When a server slides home, the free end of its cable arm must climb onto a support bracket. The bracket needs a guide at its front. Lengths run rearward, heights from the middle, depths from the back of the bracket's web.

- Bracket: a steel channel 46 mm high, its flanges starting at −5 mm, 14 mm deep and 42.2 mm apart inside. The web is 1.9 mm thick, with holes for 3 mm rivets at (4, ±13); they clamp 4.2 mm in all.
- The arm brings two shelves, 47 mm apart, that end up over the flanges. They may arrive 15 mm low, pressing down with about 11 N.
- In front of the channel, a latch and receiver need the first 4.1 mm of depth. A finger must reach the latch's 10 mm button at −21 mm.
- UL 94 V-0; 100,000 a year.

A wedge does the lifting. Its rounded tip lies at about −49 mm and its flanks widen at about 28 degrees to shoulders at −10 mm. A shelf that arrives 15 mm low still meets a flank and not the tip. The rounded shoulders are about 45.5 mm across, inside the 47 mm between the shelves but 0.3 mm short of each flange, so the shelves' flared ends must ride up that last small step.

The body starts at 4.2 mm depth, clear of the latch, and ends at 12.4 mm, within the flanges. A 17 mm hole lets a finger through to the button.

It is moulded in V-0 PC-ABS as a hollow shell with 2 mm walls, parted on its rim, so that the core rises into the hollow. Behind, a foot 34 mm wide and 2.3 mm thick lies on the web, which makes up the rivets' 4.2 mm grip.

The part in CadQuery (millimetres):

```python
"""Nose. z out of the bracket's web. Its flanks lift the arm's sagging free end onto the flanges."""

import cadquery as cq

END_T = 1.9
PLAY = 0.2
PIN_HOLE = 3.1
SOFT_GRIP = 4.2
BUTTON_X = -21
BRACKET_H = 46
BRACKET_X = (-5, 58)
NOSE_X, NOSE_Y, NOSE_WALL, NOSE_HOLE, FOOT = (-53, -10), -12.4, 2, 17, (-1, 9, 34)  # tip and shoulder; the foot: from, to, width
NOSE_RIVETS = [(4, -13), (4, 13)]


def nose_outline():
    (tip, shoulder), inside = NOSE_X, BRACKET_H / 2 - END_T - 2 * PLAY
    half = [(shoulder, BRACKET_H / 2 + PLAY), (BRACKET_X[0] - 1, inside), (FOOT[0], inside)]
    corners = [(tip, 0)] + [(x, -y) for x, y in half] + half[::-1] + [(tip, 0)]
    return (
        cq.Sketch()
        .polygon(corners)
        .vertices("<X")
        .fillet(4)
        .reset()
        .vertices(">Y or <Y")
        .fillet(3)
        .reset()
    )


(heel, end, width), rim, outline = FOOT, SOFT_GRIP, nose_outline()

cavity = (
    cq.Workplane("XY", origin=(0, 0, rim))
    .placeSketch(outline.copy().wires().offset(-NOSE_WALL, mode="i").reset())
    .extrude(-NOSE_Y - rim - NOSE_WALL, taper=1)
    .faces(">Z")
    .edges()
    .fillet(0.6)
)

foot = (
    cq.Workplane("XY", origin=((heel - NOSE_WALL + end) / 2, 0, END_T))
    .rect(end - heel + NOSE_WALL, width)
    .extrude(rim - END_T)
    .edges("|Z")
    .fillet(2)
    .cut(cq.Workplane("XY").pushPoints(NOSE_RIVETS).circle(PIN_HOLE / 2).extrude(rim))
)

# a finger reaches the button through the nose
button_hole = (
    cq.Workplane("XY", origin=(BUTTON_X, 0, -NOSE_Y))
    .circle(NOSE_HOLE / 2)
    .extrude(-NOSE_WALL)
)

nose = (
    cq.Workplane("XY", origin=(0, 0, rim))
    .placeSketch(outline)
    .extrude(-NOSE_Y - rim, taper=1)
    .cut(cavity)
    .union(foot)
    .cut(button_hole)
)

result = nose
```
